A 290 kg carriage on a panel loader runs at up to 1.45 m/s between two parallel beams of 80 x 80 x 5 mm square steel tube, its corners rounded to 10 mm outside, and buffers must catch it if its drive fails. Design the piece that holds one buffer on the inner vertical face of a beam, which is 80 mm high. The buffer is 80 mm in diameter and 80 mm long, with an M12 stud 25 mm long. Its axis runs parallel to the beam, 80 mm out from that face and 25 mm below the beam's top edge, and the piece itself may not rise above that edge. Two buffers share about 305 J; allow 8 kN on each. The same piece has to serve both beams and both ends of the travel, 400 a year.

The buffer pushes 80 mm away from the beam, so this is a short, stout cantilever. I saw it from 50 mm square S235 bar, 115 mm long, and weld one end to the beam. At the weld the moment is 8 kN x 80 mm = 640 N m, which gives 31 MPa in a 50 mm square. The tube's rounded corner falls away behind the top 10 mm of the bar's end, so I count only 40 mm of the upright seam on the buffer's side, which takes the pull: 640 N m / 50 mm = 12.8 kN, or 91 MPa in a throat of 3.5 mm. The tube's 5 mm wall yields only at about 1.7 kN m.

With the axis 25 mm below the beam's edge, a 50 mm bar finishes flush with the top. Its free end reaches 35 mm past the axis and backs the buffer almost to its rim on that side.

The M12 thread goes right through. The stud can enter from either face, and the section is symmetrical, so one piece fits all four places. Sawing, one tapped hole and tumbling are all the work it needs.

The part in FreeCAD (millimetres):

```python
"""Stop block. Carries a buffer for the carriage. x = 0 is the beam's inner face; z = 0 is the buffer's axis, 25 below the beam's top edge."""

import FreeCAD as App
import Part
from FreeCAD import Vector

SUB = 80
SUB_W = 800
SUB_X = (SUB_W - SUB) / 2
BUFFER_X = 240
STOP, STOP_L = 50, 115

stop = Part.makeBox(STOP_L, STOP, STOP, Vector(-STOP_L, 0, -STOP / 2))
rod = Part.makeCylinder(12 / 2, STOP, Vector(BUFFER_X - SUB_X + SUB / 2, 0, 0), Vector(0, 1, 0))
stop = stop.cut(rod)

result = stop
Part.show(result)
```
